This part holds the oil that raises the ram of a 178 kN jack, at 53.6 MPa rated and 67 MPa proof pressure. Heights are from the floor. It stands on the steel base at 38 mm, in a recess 70.4 mm wide and 4 mm deep, and is joined there oil-tight. A cup seal for a 65 mm bore travels in it; its lip reaches 87.3 mm at full lift, where the pressure must escape to the tank outside. A gland 68.9 mm across and 25.5 mm long rests at 98.5 mm, with an O-ring that stands out to 69.7 mm. A snap ring for a 70 mm bore, of 3.2 mm wire, holds it down, centred at 125.6 mm. The tank's steel shell meets the part in a 91.4 mm hole between 118 and 121.6 mm, also oil-tight. Oil above the seal must drain to the tank. 3,000 a year.

Both joints have to be oil-tight and one carries full pressure, so I weld them and choose S355 tube, turned. An 84 mm outside gives 267 MPa of hoop stress at 67 MPa, about 306 MPa equivalent, under the 355 MPa yield.

The foot is a 70 mm register with a 7 mm bevel above it for the weld. The bore is honed after that weld, which pulls it out of round. At the top a 91 mm neck fills the shell's hole.

The gland's seat is 69 mm and the mouth 70 mm, so the O-ring passes the snap ring's groove untouched. The shell's weld, just above, draws the seat in, and the gland has only 0.1 mm of play. So the seat keeps stock until the shell is welded, and is then ground to 69 mm, true to the bore. A 3 mm long lead-in opens the bore to 67 mm for the cup seal.

A 1 mm bypass at 86.7 mm is uncovered as the lip reaches full lift. Its edge is dished 0.2 mm below the bore to spare the lip. It is drilled 2 mm wide from outside, leaving only about 2.5 mm of fine hole. A 2 mm drain at 97 mm empties the room above the seal.

CAD program (FreeCAD, mm):

```python
"""Cylinder. Heights as in the jack."""

from math import radians, sqrt, tan
import FreeCAD as App
import Part
from FreeCAD import Vector

EDGE = 0.5  # usual chamfer
POINT = 118  # drill point
TANK_FLOOR = 42
CYLINDER_SEAT = 38
BORE, CYLINDER_D = 65, 84
REGISTER_D = 70  # centres the cylinder in the base; its wall is bevelled down to this for the weld
COLLAR_D, COLLAR_TOP, MOUTH_D, COLLAR_EDGE = 81, 130.5, 70, 0.8
NECK_D, NECK_TOE, NECK_TOP, NECK_R = 91, 122.5, 128.5, 8
NECK_UNDER = 118
GLAND_Z, LEAD_IN = 98.5, (1, 3)  # the gland's shoulder; the cup seal's lead-in, across and along
GLAND_SEAT, GLAND_LEAD = 69, (115, 116.5)  # smaller than the mouth, so that the O-ring passes the stop ring's groove untouched
DRAIN_D, DRAIN_Z = 2, 97
BYPASS_D, BYPASS_L, BYPASS_Z = 1, 3, 86.7  # the seal's lip has passed the bypass at the end of the stroke
DISH_BALL, DISH_DEPTH = 7.938, 0.2  # sinks the bypass's edge below the lip's path
STOP_WIRE = 3.2
STOP_Z = 125.6
STOP_GROOVE = 3.3
BEVEL_TOP = TANK_FLOOR + (CYLINDER_D - REGISTER_D) / 2
DISH_AT = Vector(0, (BORE - DISH_BALL) / 2 + DISH_DEPTH, BYPASS_Z)
CONE = 1 / tan(radians(POINT / 2))  # a drill point's length for each millimetre of radius

points = [Vector(x, 0, z) for x, z in [
    (COLLAR_D / 2, NECK_TOP), (COLLAR_D / 2, COLLAR_TOP), (MOUTH_D / 2, COLLAR_TOP), (MOUTH_D / 2, GLAND_LEAD[1]),
    (GLAND_SEAT / 2, GLAND_LEAD[0]), (GLAND_SEAT / 2, GLAND_Z), (BORE / 2 + LEAD_IN[0], GLAND_Z), (BORE / 2, GLAND_Z - LEAD_IN[1]),
    (BORE / 2, CYLINDER_SEAT), (REGISTER_D / 2, CYLINDER_SEAT), (REGISTER_D / 2, TANK_FLOOR), (CYLINDER_D / 2, BEVEL_TOP),
    (CYLINDER_D / 2, NECK_UNDER - (NECK_D - CYLINDER_D) / 2), (NECK_D / 2, NECK_UNDER), (NECK_D / 2, NECK_TOE),
]]

# the neck's shoulder bulges outwards
toe, top = points[-1], points[0]
chord = top - toe
sag = NECK_R - sqrt(NECK_R**2 - (chord.Length / 2)**2)
middle = (toe + top) * 0.5 + Vector(chord.z, 0, -chord.x) * (sag / chord.Length)
shoulder = Part.Arc(toe, middle, top).toShape()

profile = Part.Face(Part.Wire(Part.makePolygon(points).Edges + [shoulder]))
cylinder = profile.revolve(Vector(0, 0, 0), Vector(0, 0, 1), 360)
for z, size in ((COLLAR_TOP, COLLAR_EDGE), (CYLINDER_SEAT, EDGE)):
    rims = [e for e in cylinder.Edges if abs(e.CenterOfMass.z - z) < 1e-4]
    cylinder = cylinder.makeChamfer(size, rims)

# stop ring's groove
cylinder = cylinder.cut(
    Part.makeCylinder((MOUTH_D + STOP_WIRE) / 2, STOP_GROOVE, Vector(0, 0, STOP_Z - STOP_GROOVE / 2))
)

# drain and bypass, drilled into the bore
inwards = Vector(0, -1, 0)
for d, z in ((DRAIN_D, DRAIN_Z), (BYPASS_D, BYPASS_Z)):
    cylinder = cylinder.cut(
        Part.makeCylinder(d / 2, CYLINDER_D / 2, Vector(0, CYLINDER_D / 2, z), inwards)
    )

# the bypass is opened out from outside, down to the drill point
depth = (CYLINDER_D - BORE) / 2 - BYPASS_L
drill = Part.makeCylinder(DRAIN_D / 2, depth, Vector(0, CYLINDER_D / 2, BYPASS_Z), inwards)
point = Part.makeCone(DRAIN_D / 2, 0, CONE * DRAIN_D / 2, Vector(0, CYLINDER_D / 2 - depth, BYPASS_Z), inwards)
cylinder = cylinder.cut(drill.fuse(point))

cylinder = cylinder.cut(Part.makeSphere(DISH_BALL / 2, DISH_AT))

result = cylinder
Part.show(result)
```
